- Lower half of the sealed housing for a pool robot's electronics and pump motors.
- Datum: the tub's floor, on the housing's upright axis; angles run anticlockwise from forward.
- Tub: the base stands on its floor. Four screw posts end 36.6 mm up, at 90.5 mm radius, at 0, 90, 180 and 270°.
- Tower above: a flat flange, 76 to 96 mm radius, at 41 mm. Screw holes at 90.5 mm radius, every 45° from 22.5°, and four more above the tub's posts, whose screws pass through both flanges.
- Sockets, 19 mm up: M20 at 135°, M12 at 45° and 225°. Each needs a flat seat. Their threads reach 8 mm in, and the largest lock nut is 5 mm thick.
- Inside: a round board, 116 mm across, with four holes at 51 mm radius, and a drying bag of 50 x 30 x 8 mm.
- Water pressure outside: 0.4 bar.
- 3,000 a year.

The sockets need flat seats and the tower's screws need room between them. An octagon, 146 mm across flats, gives both: sockets sit on flats, and the tower's eight screws at the corners. The tub's four posts stand outside other flats.

The 3 mm wall leaves exactly the 5 mm of thread that the large lock nut needs. Under 0.04 MPa the floor, as a clamped disc of 70 mm radius, sees 0.75 x 0.04 x (70/3)² = 16 MPa. Glass-filled polypropylene stands that and pool water.

The flange is 4.4 mm thick, with a groove 3.4 mm wide and 2 mm deep for a 2.5 mm O-ring, squeezed by 20 %. The groove lies inside all twelve screws, so none of them can leak inward.

Four small posts lift the board 12 mm above the tub's floor, and a low frame under it holds the drying bag. Everything draws upward or downward except the three socket holes, which side pins form.

CAD program (CadQuery, mm):

```python
"""Pump base. The tub's floor lies at z = 17, and x points forward."""

import math
import cadquery as cq

WALL = 3
DRAFT = 0.6
PILOT, CLEAR, BOSS_D = 3.3, 4.5, 9  # thread-forming screw 4.2
TUB_FOOT = 14
TUB_FLOOR = TUB_FOOT + WALL
BASE_FLATS, FLANGE_R, FLANGE_Z, FLANGE_T, FLANGE_SCREW_R = 146, 96, 58, 4.4, 90.5
O_RING_BORE = 160
GROOVE_WIDTH = 3.4
GROOVE_DEPTH = 2
PORT_Z, SUPPLY_PORT, DRIVE_PORTS = 36, 135, (225, 45)
BOARD_Z = 29
BOARD_SCREWS = [(51, 0), (0, 51), (-51, 0), (0, -51)]


def tan(angle):
    return math.tan(math.radians(angle))


def polar(r, angle):
    return r * math.cos(math.radians(angle)), r * math.sin(math.radians(angle))


def octagon(grow):
    corner_r = (BASE_FLATS / 2 + grow) / math.cos(math.pi / 8)
    return cq.Sketch().regularPolygon(corner_r, 8, 22.5).vertices().fillet(12 + grow)


def pocket(grow):
    return cq.Sketch().rect(50 + 2 * grow, 30 + 2 * grow).vertices().fillet(3 + grow)


def drafted(outline, z0, z1, draft=DRAFT, grow=0):
    """An outline (a function of grow) drawn from z0 to z1; it narrows by draft on the way."""
    return (
        cq.Workplane("XY")
        .placeSketch(
            outline(grow).moved(cq.Location((0, 0, z0))),
            outline(grow - abs(z1 - z0) * tan(draft)).moved(cq.Location((0, 0, z1))),
        )
        .loft(ruled=True)
    )


def pegs(d, z0, z1, points, draft=DRAFT):
    """Round bosses or core pins, d across at their root z0."""
    height = abs(z1 - z0)
    cone = cq.Solid.makeCone(
        d / 2,
        d / 2 - height * tan(draft),
        height,
        cq.Vector(0, 0, z0),
        cq.Vector(0, 0, 1 if z1 > z0 else -1),
    )
    return cq.Workplane("XY").pushPoints(points).eachpoint(cone)


def pilots(d, mouth, end, points):
    """Cored holes for thread-forming screws, d across at half their depth."""
    return pegs(d + abs(end - mouth) * tan(DRAFT), mouth, end, points)


PUMP_FIXINGS = [polar(FLANGE_SCREW_R, a) for a in range(0, 360, 90)]
FLANGE_SCREWS = [polar(FLANGE_SCREW_R, 22.5 + a) for a in range(0, 360, 45)]


def base_body(wall):
    return drafted(octagon, FLANGE_Z, TUB_FLOOR + wall, DRAFT, -wall)


def port(angle):
    """On the outside of the base's wall, z pointing outward."""
    x = BASE_FLATS / 2 - (FLANGE_Z - PORT_Z) * tan(DRAFT)
    return cq.Location((0, 0, 0), (0, 0, 1), angle) * cq.Location((x, 0, PORT_Z), (0, 1, 0), 90 + DRAFT)


def port_bore(d, angle):
    return cq.Workplane(cq.Plane(port(angle))).workplane(offset=-5).circle(d / 2).extrude(7)


under, groove = FLANGE_Z - FLANGE_T, O_RING_BORE / 2 - 0.3

base = (
    base_body(0)
    .union(pegs(2 * FLANGE_R, FLANGE_Z, under, [(0, 0)], draft=1))
    .union(pegs(BOSS_D, under, FLANGE_Z - 14, FLANGE_SCREWS))
    .cut(base_body(WALL))
    .union(pegs(7, TUB_FLOOR + 1, BOARD_Z, BOARD_SCREWS))
)

# pocket for the desiccant
base = base.union(
    drafted(pocket, TUB_FLOOR + 1, BOARD_Z - 3, 1, 2.4).cut(drafted(pocket, TUB_FLOOR + WALL, BOARD_Z, -1, 0.3))
)

base = base.cut(
    cq.Workplane("XY", origin=(0, 0, FLANGE_Z - GROOVE_DEPTH))
    .circle(groove + GROOVE_WIDTH)
    .circle(groove)
    .extrude(GROOVE_DEPTH + 1)
)

base = (
    base.cut(pilots(PILOT, FLANGE_Z, FLANGE_Z - 14, FLANGE_SCREWS))
    .cut(cq.Workplane("XY", origin=(0, 0, under)).pushPoints(PUMP_FIXINGS).circle(CLEAR / 2).extrude(FLANGE_T))
    .cut(pilots(2.3, BOARD_Z, TUB_FLOOR + WALL, BOARD_SCREWS))
)

base = base.cut(port_bore(20.2, SUPPLY_PORT))
for a in DRIVE_PORTS:
    base = base.cut(port_bore(12.2, a))

result = base
```
